When a 12 kV vacuum interrupter breaks a current, metal vapour flies out of the gap between its contacts. It must settle on a shield and not on the ceramic housing, which would then conduct. Two equal shields are needed, one to each side of the housing's middle plane, from which these sizes count:

- Seat: a ring with a stop face at 1 mm and a centring bore of 72.2 mm that reaches to 5 mm. The shield is brazed into it.
- Ceramic: 76 mm bore, ending at 71 mm on a metal cup, which has the contact's potential.
- Contacts: 56 mm diameter; the open gap lies between 5 mm on one side and 6 mm on the other.
- End shields: a metal cup of 53 mm diameter on each contact's stem, at that contact's potential. With the gap open, the one on the 5 mm side reaches from 38.5 to 58.5 mm, and the other from 55 to 75 mm.
- The shield floats electrically, and the interrupter must pass 75 kV impulse.
- Surroundings: high vacuum for life, after a furnace at brazing heat.

We need 12,000 a year.

This is a plain tube with one well-finished end. I part it from thin 304L tube, which stands the furnace and suits high vacuum; a drawn cup would need tools and then lose its bottom.

The outside is 72 mm, so it slips into the ring's 72.2 mm bore and stands 2 mm inside the ceramic. With a 1 mm wall it stays (70 - 56)/2 = 7 mm from the contacts.

The length of 45 mm brings the free edge to 46 mm from the middle plane. The contacts leave the vapour only steep ways past that edge, so most of the bore lies in the shield's shadow. Still, 25 mm remain between the edge and the metal at the ceramic's end. The metal nearest to the edge is the end shield on the 5 mm side, which stands (70 - 53)/2 = 8.5 mm inside it; that is more than the 7 mm at the contacts.

That free edge faces the field, so both its corners are turned to 0.45 mm radius, which makes it almost a half round, and then polished. The other end stays square for its seat.

CAD program (OpenSCAD, mm):

```openscad
// Vapour shield. Its free edge is z = 0, 46 mm from the housing's middle plane; its seated end is z = 45, 1 mm from that plane.

$fn = 192;

RING_T = 2;
SHIELD_D = 72;
SHIELD_T = 1;
SHIELD_L = 92;  // over both shields and the ring between them

// Wall section of a tube, with both corners of its lower end rounded
module wall(outside, inside, length, r) {
    t = (outside - inside) / 2;
    translate([inside / 2, 0])
        hull() {
            for (x = [r, t - r])
                translate([x, r])
                    circle(r, $fn = 48);
            translate([0, r])
                square([t, length - r]);
        }
}

module shield() {
    rotate_extrude()
        wall(SHIELD_D, SHIELD_D - 2 * SHIELD_T, (SHIELD_L - RING_T) / 2, 0.45 * SHIELD_T);
}

shield();
```
